Three pivots on a sweeper's outreach arm each turn on a steel pin of 15.9 diameter, with one bearing pressed into either side of a 40 square steel tube: six to a machine, 1,200 a year. The tube's walls are 3 thick, with 20 H7 bores in line. The fork round the tube is 50 wide inside, and each side of that gap also takes a 1 mm shim and 0.2 of play. Motion is slow and through less than a turn. When the arm snags on a post, one bearing can see about 10 kN for a moment. Everything there gets road grit, spray and little grease.

Slow swinging, high load and poor greasing suit phosphor bronze on a steel pin, and a turned bush can also fill the gap beside the tube.

The tube's wall gives only 3 mm of seat, so the bush must bring its own bearing length. Its shank runs 10 into the tube, and with the flange the 16 bore bears over about 12.8. At 10 kN that is 10,000 / (16 × 12.8) = 49 MPa. In the wall itself the pressure is 10,000 / (20 × 3) = 167 MPa, below the yield of mild steel.

The shank is 20.04 for a press fit in the 20 bore. It closes the bore slightly, which the pin's 0.1 of play allows for.

Each gap is (50 − 40) / 2 = 5, less 1.2 for shim and play, so the flange is 3.8 thick. At 30 across it spreads side load over the tube's face. The bush is turned and bored in one chucking, so bore and shank run true.

The model, in build123d:

```python
"""Arm bush."""

from functools import cache
from build123d import *

INNER = 40
OUTER = 50
ARM_SHIM = 1


def outline(points, r=0):
    """A closed sketch through corners; a corner may carry its own radius."""
    with BuildSketch() as sketch:
        Polygon(*[p[:2] for p in points], align=None)
        for p in points:
            if radius := p[2] if len(p) > 2 else r:
                fillet(sketch.vertices().sort_by_distance(p[:2])[0], radius)
    return sketch.sketch


def spin(points, mode=Mode.ADD):
    """Revolves a half section (radius, height) about z."""
    revolve(Plane.XZ * outline(points), Axis.Z, mode=mode)


BUSH_FLANGE = (OUTER - INNER) / 2 - ARM_SHIM - 0.2  # shims of 0.3 to 1.5 are picked to suit the tubes as welded and coated


@cache
def make_arm_bush():
    with BuildPart() as p:
        spin([(8.5, -10), (9.5, -10), (10.02, -9.5), (10.02, 0), (15, 0), (15, BUSH_FLANGE - 0.5), (14.5, BUSH_FLANGE), (8.5, BUSH_FLANGE), (8, BUSH_FLANGE - 0.5), (8, -9.5)])
    return p.part


result = make_arm_bush()
```
